- Job: the fixed foot of a solar roof hook, screwed across a rafter; a carriage slides along it and locks.
- Datum: x up the roof from the foot's lower outer face, z from the rafter.
- Rafter: 60 mm wide or more; 8 mm wood screws, heads 20 mm across, 3.5 mm high.
- Carriage: 40 mm wide, to be stopped after 76 mm of travel.
- Its lower side has two slots, z 32.85 to 36, each ending in an 80 degree point at x = 12.9. The points are 37.8 mm apart and must lock at steps under 6 mm.
- Its upper side has a notch 3.2 mm wide, tilted 20 degrees, with its top inner corner at x = 62.7, z = 22.1.
- A key reaches the carriage from uphill at z = 29.
- Loads: 1 kN spreading the two sides; 0.85 kN lifting the upper one.
- Room: 135 × 85 mm. Outdoors, 25 years.
- 100,000 a year.

The carriage needs an edge to hook onto at each side, so the foot is a channel with two inward lips. At this volume it comes from a progressive die, in 3 mm stainless 304 with 3 mm inside bend radii.

The tall wall is 36 mm high, and its 3 mm lip fills the carriage's slots. The lip is toothed at 5.4 mm, because 37.8 / 7 = 5.4 puts both points in gaps together. The gaps are rounded to 2.4 mm. The tooth tips are nearly sharp, 0.3 mm, so that a point slides off them.

With an upright tall wall, the locked carriage would only just reach from lip to lip, and nothing would press its points into the gaps. So the tall wall leans in 1.7 degrees when free. The wall leans from the top of its bend, at z = 6, which brings the middle of its lip (34.5 − 6) × tan 1.7° = 0.8 mm inward, and locking the carriage then springs the channel open against about 1 kN. The lip tilts with the wall, and comes level as the carriage locks.

The low wall's lip slopes 20 degrees to suit the notch. Its edge is at z = 22, which leaves 7 mm below the key's axis. Ears 1.4 mm proud stand 116 mm apart on it and stop the carriage: 116 − 40 = 76 mm. They set the length of 120 mm.

Ten 9 mm holes in two rows, never more than 30 mm apart, give any rafter a screw in each row.

The part in CadQuery (millimetres):

```python
"""Base."""

from math import cos, radians, sin, tan
import cadquery as cq

SIDE_TRAVEL = 76
BASE_L, BASE_W, BASE_H, BASE_T = 120, 75, 36, 3
BASE_R = 3  # inside of the bends
WALL_SET = 1.7  # degrees that the free tall wall leans in, so that it presses on the carriage's points with about 1 kN
TOOTH_X, GAP_PITCH, GAP_R = 14.9, 5.4, 2.4  # fourteen steps span the side travel
GAPS, TOOTH_FLANK, TOOTH_R = 22, 60, 0.3  # pointed, so that the carriage's points slide into the gaps, with a gap for each at mid travel
LOW_H, LIP_L, LIP_ANGLE, EAR_H, EAR_R = 17.5, 13, 20, 1.4, 0.5
FLOOR_HOLE_D = 9  # for 8 mm wood screws with wafer heads to 20 x 3.5; a rafter takes one or two from each row
FLOOR_HOLES = [(x, side * y) for x, row in ((25, (10, 40)), (50, (10, 30, 50))) for y in row for side in (1, -1)]
CLAMP_W = 40
LIP_COS, LIP_SIN = cos(radians(LIP_ANGLE)), sin(radians(LIP_ANGLE))
LIP = cq.Plane(
    origin=(BASE_W - LIP_L * LIP_COS, 0, LOW_H + LIP_L * LIP_SIN),
    xDir=(LIP_COS, 0, -LIP_SIN),
    normal=(0, -1, 0),
)  # upper edge of the low lip, in X and Z
WALL_COS, WALL_SIN = cos(radians(WALL_SET)), sin(radians(WALL_SET))
BEND_TOP = BASE_R + BASE_T  # the tall wall leans from here
TALL_LIP = cq.Plane(
    origin=((BASE_H - BEND_TOP) * WALL_SIN, 0, BEND_TOP + (BASE_H - BEND_TOP) * WALL_COS),
    xDir=(WALL_COS, 0, -WALL_SIN),
    normal=(WALL_SIN, 0, WALL_COS),
)  # upper face of the tall lip, from the wall's outer face
EAR_GAP = SIDE_TRAVEL + CLAMP_W
TOOTH_SLOPE, ROUNDING = tan(radians(TOOTH_FLANK)), 1 / cos(radians(TOOTH_FLANK)) - 1


def rounded_outline(corners):
    """A sketch through corners (u, v, radius)."""
    points = [corner[:2] for corner in corners]
    outline = cq.Sketch().polygon([*points, points[0]])
    for u, v, radius in corners:
        if radius:
            outline = outline.vertices(cq.selectors.NearestToPointSelector((u, v, 0))).fillet(radius).reset()
    return outline


def tooth_corners():
    """The edge of the tall lip as (x, y, radius): a zigzag, rounded at the points and in the gaps."""
    point = TOOTH_X + TOOTH_R * ROUNDING
    root, end = point - GAP_PITCH / 2 * TOOTH_SLOPE, GAPS * GAP_PITCH / 2 - (point - TOOTH_X) / TOOTH_SLOPE
    zigzag = [(root, k * GAP_PITCH / 2, GAP_R) if k % 2 else (point, k * GAP_PITCH / 2, TOOTH_R) for k in range(1 - GAPS, GAPS)]
    return [(TOOTH_X, -end, TOOTH_R), *zigzag, (TOOTH_X, end, TOOTH_R)]


outer_r, inner_x, lean = BASE_R + BASE_T, BASE_W - BASE_T, tan(radians(WALL_SET))
over, ear, under = (LIP.toWorldCoords((-EAR_H, v, 0)) for v in (0, -BASE_T / 2, -BASE_T))
# the tall lip starts overlong; the gaps trim it to the teeth
end_over, top_over, top_under, end_under = (
    TALL_LIP.toWorldCoords((u, 0, w)) for u, w in ((BASE_W / 2, 0), (0, 0), (BASE_T, -BASE_T), (BASE_W / 2, -BASE_T)))
channel = rounded_outline([
    (end_over.x, end_over.z, 0), (top_over.x, top_over.z, outer_r), (-outer_r * lean, 0, outer_r),
    (BASE_W, 0, outer_r), (BASE_W, LOW_H, outer_r),
    (over.x, over.z, 0), (under.x, under.z, 0), (inner_x, LOW_H - BASE_T * tan(radians(45 - LIP_ANGLE / 2)), BASE_R),
    (inner_x, BASE_T, BASE_R), (BASE_T / WALL_COS - BASE_R * lean, BASE_T, BASE_R),
    (top_under.x, top_under.z, BASE_R), (end_under.x, end_under.z, 0)])
half = BASE_L / 2
gaps = rounded_outline([(TOOTH_X, -half, 0), *tooth_corners(), (TOOTH_X, half, 0), (BASE_W, half, 0), (BASE_W, -half, 0)])

base = cq.Workplane("XZ").placeSketch(channel).extrude(half, both=True)

# the ears that stay are the carriage's stops
base = base.cut(
    cq.Workplane(LIP).center(-EAR_H, 0).rect(2 * EAR_H, 3 * BASE_T).extrude(EAR_GAP / 2, both=True)
)
base = base.edges(
    cq.selectors.NearestToPointSelector((ear.x, EAR_GAP / 2, ear.z))
    + cq.selectors.NearestToPointSelector((ear.x, -EAR_GAP / 2, ear.z))
).fillet(EAR_R)

base = base.cut(cq.Workplane(TALL_LIP).placeSketch(gaps).extrude(-BASE_T))
base = base.cut(cq.Workplane("XY").pushPoints(FLOOR_HOLES).circle(FLOOR_HOLE_D / 2).extrude(BASE_T))

result = base
```
